You have the driven belt pulley in the neck of a guide robot; it turns the head. Heights are from the top face of the upper bearing's inner ring, upward.

It sits on a 30 mm shaft with a 6 mm wide, 20 long, round-ended key, 1.5 proud, centred at height 15. The inner ring is 38.3 across; the bearing housing round it has a 49 mm bore up to height 3. The belt is HTD 5M, 9 wide, at heights 16 to 25. It comes from a 20-tooth pulley with side flanges, and the ratio is 2:1. At height 30 the shaft's 36 mm head clamps your part down, and a 130 mm disc that carries the head rests on it, held by four M4 screws on a 24 mm radius that reach 10 deep.

Peak torque is 6 N m. The shaft nut is tightened with 30 N m, held through the key. Quantity: 12 a year.

A 2:1 ratio from 20 teeth means 40 teeth, 62.5 mm over the tips. Stock pulleys don't have this hub and top face, so I turn it from 6061-T6, mill the grooves and broach the keyway.

The lower hub is 37 mm across and 14 mm long. It passes through the housing's bore and presses only on the inner ring. The toothed rim is 12 mm wide for the 9 mm belt and has no flanges, because the small pulley guides the belt. Above it a 56 mm boss, 4 mm high, lifts the disc 5 mm clear of the belt and gives it a seat.

Four M4 threads run through boss and rim, with 3 mm left to the groove bottoms. The keyway is 6.04 mm wide, for a sliding fit. Tightening the nut puts about 1.9 kN on some 21 mm² of key flank, or 90 MPa, which the alloy bears.

The model, in CadQuery:

```python
"""Neck pulley."""

from math import cos, hypot, pi, radians, sin
import cadquery as cq

PLATE_T = 5
NECK_PLATE_Z = 710
DECK = NECK_PLATE_Z + PLATE_T
BEARING_BORE = 30
SLIP = 0.06  # play of the pulley on the shaft
LIP_T = 3
BELT_PITCH = 5
PULLEY_TEETH, PITCH_LINE = 40, 0.57
PULLEY_R = round(PULLEY_TEETH * BELT_PITCH / 2 / pi - PITCH_LINE, 2)
GROOVE_W, GROOVE_DEPTH, GROOVE_TIP_R = 3.2, 2.2, 0.48  # HTD 5M; the tips clear the roots of the belt's teeth
PULLEY_Z, PULLEY_HUB_D, PULLEY_HUB_L, PULLEY_W, PULLEY_BOSS_D, PULLEY_BOSS_L, PULLEY_SCREW_R = DECK - LIP_T, 37, 14, 12, 56, 4, 24
FLANGE_Z = PULLEY_Z + PULLEY_HUB_L + PULLEY_W + PULLEY_BOSS_L
KEY_W = 6
KEY_H = 4
KEY_DEPTH = 2.5
KEYWAY_W = KEY_W + 0.04
KEYWAY_R = BEARING_BORE / 2 - KEY_DEPTH + KEY_H + 0.2


def circle(r, angles=(45, 135, 225, 315)):
    return [(r * cos(radians(a)), r * sin(radians(a))) for a in angles]


PULLEY_RING = circle(PULLEY_SCREW_R, range(0, 360, 90))


def holes(points, d, z=0, depth=100):
    """Bores from z upward, as a tool to cut with."""
    return cq.Workplane("XY", origin=(0, 0, z)).pushPoints(points).circle(d / 2).extrude(depth)


def turned(*profile):
    """The solid that (diameter, z) points sweep about Z."""
    return (
        cq.Workplane("XZ")
        .polyline([(d / 2, z) for d, z in profile])
        .close()
        .revolve(360, (0, 0), (0, 1))
    )


def belt_grooves(radius, teeth, height):
    """HTD 5M grooves, as a tool to cut with."""
    return (
        cq.Workplane("XY")
        .polarArray(radius - GROOVE_DEPTH + 3, 0, 360, teeth)
        .slot2D(6, GROOVE_W)
        .extrude(height)
    )


bore, rim, top = BEARING_BORE + SLIP, PULLEY_HUB_L + PULLEY_W, FLANGE_Z - PULLEY_Z
result = (
    turned((bore, 0), (PULLEY_HUB_D, 0), (PULLEY_HUB_D, PULLEY_HUB_L), (2 * PULLEY_R, PULLEY_HUB_L), (2 * PULLEY_R, rim), (PULLEY_BOSS_D, rim), (PULLEY_BOSS_D, top), (bore + 1, top), (bore, top - 0.5))
    .cut(belt_grooves(PULLEY_R, PULLEY_TEETH, top))
    .edges("|Z")
    .filter(lambda e: hypot(e.Center().x, e.Center().y) > PULLEY_R - 0.01)
    .fillet(GROOVE_TIP_R)
    .cut(holes(PULLEY_RING, 4, PULLEY_HUB_L))
    .cut(cq.Workplane("XY").box(KEYWAY_R, KEYWAY_W, top, centered=(False, True, False)))
)
```
